This arm carries a motorised finger that pushes totes out of a tower. Datum: the finger's spindle axis, which runs along the arm, and the arm's front end.

At the front it holds a block 45 mm high, 30 mm wide and 60 mm long, centred on the axis and flush with the end. The block has M5 threads in its top and bottom, 8 and 40 mm back. A motor of 32 mm diameter and 95 mm length sits behind it, and its lead must get out to the support.

The support is a hollow tube end, 60 mm long by 50 mm high. Its face lies 18 mm outboard of the axis and its centre 279 mm back and 0.5 mm above the axis. Totes come within 29 mm of the axis inboard; a robot's mast stands 56 mm outboard. A jammed tote pushes back with 910 N, up to 130 mm inboard of the axis. 1,200 a year.

The motor has to go in and its lead out toward the support, so the arm is a channel that opens outboard and turns a smooth web to the totes. It is folded from 2 mm S235, 50 mm high and 38 mm wide. The web's face lies 20 mm inboard of the axis, 9 mm from the nearest tote. The flange edges end on the support's face and are welded to it, and their height matches the tube's.

The jam decides the section. 910 N acts up to 122 mm from the channel's centroid: 111 N m on about 1,430 mm³, or 78 MPa, a third of yield.

Inside, the channel is 46 mm high, so the 45 mm block slides in and a shim takes up the rest. The block is screwed through both flanges by 5.5 mm holes. The arm is 309 mm long and ends level with the back of the support.

The part in OpenSCAD (millimetres):

```openscad
/*
Push arm. x runs back from its front end, y outboard from the web's outer face, and z up from mid-height.

The spindle axis lies at y = 20, z = -0.5. RACK_X and the x in ARMS count from the tower's front instead,
ARM_Y and FINGER_Y from the middle of the totes' lane, and NOSE_SCREWS from the block's back.
*/

$fn = 96;
eps = 0.01;

CLEAR = 5.5;  // M5
RACK_X = 969;
UPRIGHT = [60, 30, 3];
RACK_BACK = RACK_X + UPRIGHT[0] / 2;
NOSE = [45, 30, 60];
NOSE_SCREWS = [20, 52];
NOSE_SHIM = 1;
ARM_Y = 224;
ARM = [38, NOSE[0] + NOSE_SHIM + 4, 2];
FINGER_Y = 244;
HUB = [40, 25, 15];
BUSH_FLANGE = 1.5;
END_PLAY = 0.25;
HUB_AHEAD = BUSH_FLANGE + END_PLAY + HUB[2] / 2;
ARMS = 681;  // x of the fingers at home: they push a tote by its near end

w = ARM[0];
h = ARM[1];
t = ARM[2];
length = RACK_BACK - ARMS - HUB_AHEAD;

// Filled channel outline, its web corners rounded by r and its open side at end.
module outline(inset, r, end) {
    hull() {
        for (s = [-1, 1])
            translate([inset + r, s * (h / 2 - inset - r)])
                circle(r);
        translate([end - 1, inset - h / 2])
            square([1, h - 2 * inset]);
    }
}

// Sheet of one section, with inside bend radius t.
module folded() {
    rotate([90, 0, 90])
        linear_extrude(length)
            difference() {
                outline(0, 2 * t, w);
                outline(t, t, w + 1);
            }
}

difference() {
    folded();
    for (z = NOSE_SCREWS)
        translate([NOSE[2] - z, FINGER_Y - ARM_Y, -h / 2 - eps])
            cylinder(d = CLEAR, h = h + 2 * eps);
}
```
